Three clear boxes of fittings slide front to back in a rack, one above the other. This wall closes the rack's open side, carries one edge of the two upper shelves and guides the boxes.

Datum: x forward from the back panel's front face, z up from the lowest shelf's top face, in mm. All sheets are 3 thick.
- Lowest shelf: notches 35 long and 3 deep in its side edge, open away from the boxes, at x 47 and 152. Front edge x 201.
- Back panel: upright slot 25 high, centred z 42.
- Upper shelves: undersides z 26 and 55, each with 35 long tabs at x 47 and 152.

Each box is 195 long and 21.5 high and weighs up to 4.5 N filled; half of that reaches this wall. Hands pass the front upper corner on the way to the work surface beside it. Above the top box there is free space. Make 3,000 a year.

The loads are small, about 2 N from each upper shelf, so 3 mm plywood is ample and location matters more than strength. The wall is laser-cut, with two tabs down into the lowest shelf, one into the back and four through slots for the upper shelves. The slots have 0.25 mm of play.

The wall is 201 mm long, flush with the shelf fronts. It rises 78 mm. The top box stands on the uppermost shelf at z 58 and reaches z 79.5, so the wall guides it over all but its last 1.5 mm. That also leaves about 20 mm of wood above the upper slots.

The front upper corner is rounded to 12 mm, because hands pass it on the way to the work surface.

The part in FreeCAD (millimetres):

```python
"""Upper wall, drawn flat with y up.

The origin is 8 mm behind the back panel's front face and 135 mm below the lowest shelf's top face.
"""

import FreeCAD as App
import Part
from FreeCAD import Vector

T = 3  # plywood
PLAY = 0.25  # of a tab in its slot, which then takes a sheet 8% over its thickness
BACK_X = 5
INNER_X = BACK_X + T
TAB = 25
RACK_FRONT = 209
RACK_TOP, RACK_R = 213, 12
SHELF_Z = [132 + i * 29 for i in range(3)]
SHELF_TAB = 35
SHELF_TABS = [55, 160]
UPPER_TAB_Z = 177


def tabs(centres, length, *faces, upright=False, deep=T, play=0):
    """A row of tabs through each mating sheet, which lies from a face to that face + deep."""
    points = [(f + deep / 2, c) if upright else (c, f + deep / 2) for c in centres for f in faces]
    w, h = (deep + play, length + play) if upright else (length + play, deep + play)
    return [Part.makeBox(w, h, T, Vector(x - w / 2, y - h / 2, 0)) for x, y in points]


def slots(centres, length, *faces, upright=False, deep=T):
    """The slots, or at an edge the notches, that take such tabs."""
    return tabs(centres, length, *faces, upright=upright, deep=deep, play=PLAY)


wall = Part.makeBox(
    RACK_FRONT - INNER_X,
    RACK_TOP - SHELF_Z[0] - T,
    T,
    Vector(INNER_X, SHELF_Z[0] + T, 0),
)
corner = Vector(RACK_FRONT, RACK_TOP, T / 2)
wall = wall.makeFillet(RACK_R, [e for e in wall.Edges if e.CenterOfMass.isEqual(corner, 1e-5)])
wall = wall.fuse(
    tabs(SHELF_TABS, SHELF_TAB, SHELF_Z[0]) + tabs([UPPER_TAB_Z], TAB, BACK_X, upright=True)
)
wall = wall.cut(slots(SHELF_TABS, SHELF_TAB, *SHELF_Z[1:]))

result = wall.removeSplitter()
Part.show(result)
```
